Motor and hand turn the same two cams in a transfer switch, and this spindle joins them all. Heights are from the motor's mounting face.

- Motor shaft: 7 mm, 15 mm long, with a 3 mm cross hole at 7 mm. A 13 mm boss round it rises 2.5 mm.
- Cross pin: 3 x 16 mm, through spindle and shaft. The lower cam rests on its ends, in a groove that runs square to two flats of the cam's socket.
- Cams: hexagon sockets, 10.1 mm across flats at the narrowest, up to 46.7 mm.
- Handle: a like socket, whose floor seats on the spindle's end at 57.5 mm. An M4 screw reaches 6.3 mm into the spindle.

The motor gives 1.1 N m, a hand up to 2.35 N m. It runs at 10 rpm, a few half turns a week, in a dry cabinet. Make 30,000 a year.

Cams and handle all have hexagon sockets, so the spindle is 10 mm hexagon bar, bought to size. It only needs sawing, drilling, reaming and tapping; free-cutting steel suits those bores, and zinc plating keeps off rust.

- **Length:** 54.5 mm, from the handle's seat down to 0.5 mm above the motor's boss.
- **Bore:** reamed to 7.03 mm, a slip fit on the shaft. It is 13 mm deep for the 12 mm of shaft that enters.
- **Cross hole:** 2.97 mm, so that the 3 mm pin is a press fit and can't wander. It runs through two flats, as the cam's groove asks, and the pin stands out 3 mm each side to carry the cam.
- **Wall at the pin:** 1.5 mm. Even all of the hand's 2.35 N m makes only 2350 / 8.5 / (3 x 1.5) = 61 MPa.
- **Thread:** M4, 10 mm deep, more than the screw's 6.3 mm reach.

CAD program (build123d, mm):

```python
"""Spindle, upright: z = 0 is its lower end, 3 mm above the motor's mounting face.

SPINDLE_Z and CROSS_PIN_Z count from the switch's underside, 49 mm below that face.
"""

from build123d import *

CUT = Mode.SUBTRACT
HEX, SPINDLE_Z, SPINDLE_L, CROSS_PIN_Z, SPINDLE_BORE, SPINDLE_TAP = 10, 52, 54.5, 56, 13, 10
SHAFT_BORE, CROSS_BORE = 7.03, 2.97  # reamed: a slip fit on the motor shaft, a press fit on the cross pin
HUB_D = 17


def rods(d, z0, z1, *centres, mode=Mode.ADD):
    with Locations(*[Vector(c) + (0, 0, (z0 + z1) / 2) for c in centres or [(0, 0)]]):
        Cylinder(d / 2, abs(z1 - z0), mode=mode)


with BuildPart() as spindle:
    with BuildSketch():
        RegularPolygon(HEX / 2, 6, major_radius=False, rotation=30)
    extrude(amount=SPINDLE_L)
    rods(SHAFT_BORE, 0, SPINDLE_BORE, mode=CUT)
    with Locations((0, 0, SPINDLE_BORE)):
        Cone(3.4, 0, 2.6, align=(Align.CENTER, Align.CENTER, Align.MIN), mode=CUT)
    rods(4, SPINDLE_L - SPINDLE_TAP, SPINDLE_L, mode=CUT)
    rods(3.3, SPINDLE_L - SPINDLE_TAP - 3, SPINDLE_L, mode=CUT)
    with Locations((0, 0, CROSS_PIN_Z - SPINDLE_Z)):
        Cylinder(CROSS_BORE / 2, HUB_D, rotation=(0, 90, 0), mode=CUT)

result = spindle.part
```
